- **What it does:** a two-armed lever in a mower's lift. A tie bar turns it, and it raises one rear corner of the deck.
- **Datum:** its pivot axis.
- **Pivot:** a boss with a 30 mm seat has to be fixed in the lever.
- **Deck pin:** 9.95 mm in diameter, 173 mm from the pivot, in a fork with an 8.35 mm gap.
- **Tie bar:** 59 mm from the pivot, 101.6 degrees from the deck arm. A shoulder bolt seats on the lever's face; its M8 thread passes through to a nut.
- **Motion:** the deck arm points rearward and swings from 60 to 6.7 degrees below level.
- **Room:** a motor 105 mm in diameter lies across, its axis 175 mm behind the pivot and 52 mm above.
- **Loads:** 49 N m about the pivot; 540 N sideways at the deck pin when the deck catches in a turn.
- **Yearly number:** 1,200. Works outdoors.

The sideways load settles the material. A flat lever is strong in its own plane and weak across it. With 6.35 mm plate the arm is about 39 mm wide at the edge of the pivot's eye, a modulus of 265 mm³ across the plate. There 540 N × 152 mm gives 82 N m, or about 310 MPa. S235 would bend, S355 holds. In its own plane, 49 N m makes less than 30 MPa.

The plate is laser cut, with 1 mm of play on each side in the deck's fork. The arm tapers from a 21 mm radius round the boss to 10 mm at the deck pin. That small end passes 10 mm under the motor when the deck is fully up.

The short arm ends in a 12 mm radius, and a 10 mm fillet eases the inner corner between the arms. The holes are 30.3 mm for the boss, 10.3 mm for the deck pin and 8.3 mm for the M8 thread, so the bolt's shoulder bears on the face.

The part in build123d (millimetres):

```python
"""Rear lever."""

from math import acos, atan2, cos, degrees, dist, radians, sin
from build123d import *

def polar(r, angle, centre=(0, 0)):
    return centre[0] + r * cos(radians(angle)), centre[1] + r * sin(radians(angle))


T_PLATE = 6.35
ARM_L = 173
ARM_DROP = 9.6
ARM_END_R = 10
ARM_END = polar(ARM_L, 180 + ARM_DROP)
LEVER_PIN = polar(59, 88)
LEVER_TUBE = polar(92, 73)
BOSS_SEAT_D = 30
PIN_HOLE = 10.3
TUBE_D = 22.225


def wraps(circles):
    """For a band round circles (centre, radius) in counter-clockwise order: the angles at which it meets and leaves each."""
    leaves = [degrees(atan2(b[1] - a[1], b[0] - a[0]) - acos((ra - rb) / dist(a, b))) for (a, ra), (b, rb) in zip(circles, circles[1:] + circles[:1])]
    return [(meets, meets + (end - meets) % 360) for meets, end in zip(leaves[-1:] + leaves[:-1], leaves)]


def band(circles, grow=0):
    """The face inside that band."""
    arcs = [[polar(r + grow, a, c) for a in (start, (start + end) / 2, end)] for (c, r), (start, end) in zip(circles, wraps(circles))]
    return Face(Wire([e for arc, after in zip(arcs, arcs[1:] + arcs[:1]) for e in (Edge.make_three_point_arc(*arc), Edge.make_line(arc[2], after[0]))]))


def cut_holes(points, d):
    """Holes in the sketch that is open."""
    for x, y in points:
        add(Face(Wire.make_circle(d / 2, Plane((x, y, 0)))), mode=Mode.SUBTRACT)


front = False

pivot = ((0, 0), 21)
with BuildPart() as lever:
    with BuildSketch() as plan:
        add(band([pivot, (ARM_END, ARM_END_R)]))
        add(band([pivot, (LEVER_TUBE, 18), (LEVER_PIN, 12)] if front else [pivot, (LEVER_PIN, 12)]))
        fillet(plan.vertices().sort_by_distance((-19, 17, 0))[0], 10)
        cut_holes([(0, 0)], BOSS_SEAT_D + 0.3)
        cut_holes([ARM_END], PIN_HOLE)
        cut_holes([LEVER_PIN], PIN_HOLE if front else 8.3)
        if front:
            cut_holes([LEVER_TUBE], TUBE_D + 0.4)
    extrude(amount=T_PLATE)

result = lever.part
```
